Between a mower's arm and its cutter head sits this connecting piece, 20 of which are needed a year. Heights count down from the arm's top face: the arm is a bar 25 mm wide and 8 mm thick, and on it lies a steel plate, 66 x 46 mm, with four 4.5 mm holes spaced 32 mm along the arm and 35 mm across; the head has an upright tongue, 20 mm wide and 32 mm long, with a cross hole for an M5 bolt 19 mm down and a flat top 7 mm above that hole, while its shoulder begins 10 mm below the hole. A stump can push the head back with 196 N, 134 mm below the cross bolt, and the piece lives in wet grass and mud.

The piece needs a slot along its top for the arm, a fork below for the tongue, and pockets for nuts. Milled, that takes several set-ups; sintered in PA12 it comes out in one go, with 0.4 mm of play in both slots.

It is a 46 mm square block, 27 mm high. Four M4 screws draw it up against the steel plate, with the arm in between. Their nuts sit in hexagon pockets 7.3 mm across, which keep them from turning.

The stump's push makes 26 N m about the cross bolt. The tongue's flat top bears on the fork's root, so the head cannot swing. At a lever of 16 mm the bolt pulls with about 1,640 N. The cheeks are 12.8 mm thick each, so the bolt presses on the nylon with 13 MPa, which PA12 bears.

The block ends 8 mm below the bolt, clear of the shoulder.

The model, in build123d:

```python
"""Head holder. Four through screws draw it up against the clamp plate, which is screwed to the arm.
x runs along the arm, and z = 0 lies 12 mm above the arm's top face."""

from build123d import *

CLEAR = {3: 3.4, 4: 4.5, 5: 5.5, 6: 6.6, 8: 9}  # clearance holes by thread
ARM_W = 25
ARM_T = 8
ARM_TOP = -12
HEAD_BOLT_Z = -31
CLAMP_HOLES = (32, 35)
HOLDER_W = 46
HOLDER_LOW = -39
FORK_TOP = -24
FORK_W = 20
HOLDER_NUT_Z, HOLDER_NUT_FLATS, PRINT_PLAY = -28, 7.3, 0.4
DOWN = (Align.CENTER, Align.CENTER, Align.MAX)


def grid(dx, dy):
    return [(i * dx / 2, j * dy / 2) for i in (-1, 1) for j in (-1, 1)]


def hexagon(flats):
    with BuildSketch() as sketch:
        RegularPolygon(flats / 2, 6, major_radius=False)
    return sketch.sketch


with BuildPart() as holder:
    with BuildSketch(Plane.XY.offset(HOLDER_LOW)):
        RectangleRounded(HOLDER_W, HOLDER_W, 5)
    extrude(amount=ARM_TOP - HOLDER_LOW)
    with Locations((0, 0, ARM_TOP)):
        Box(HOLDER_W, ARM_W + PRINT_PLAY, ARM_T + PRINT_PLAY, align=DOWN, mode=Mode.SUBTRACT)
    with Locations((0, 0, FORK_TOP)):
        Box(HOLDER_W, FORK_W + PRINT_PLAY, HOLDER_W, align=DOWN, mode=Mode.SUBTRACT)
    with Locations(Pos(0, 0, HEAD_BOLT_Z) * Rot(90, 0, 0)):
        Hole(CLEAR[5] / 2)
    with Locations(*grid(*CLAMP_HOLES)):
        Hole(CLEAR[4] / 2, HOLDER_W)
    with BuildSketch(Plane.XY.offset(HOLDER_NUT_Z)):
        with Locations(*grid(*CLAMP_HOLES)):
            add(hexagon(HOLDER_NUT_FLATS))
    extrude(amount=HOLDER_LOW - HOLDER_NUT_Z, mode=Mode.SUBTRACT)

result = holder.part
```
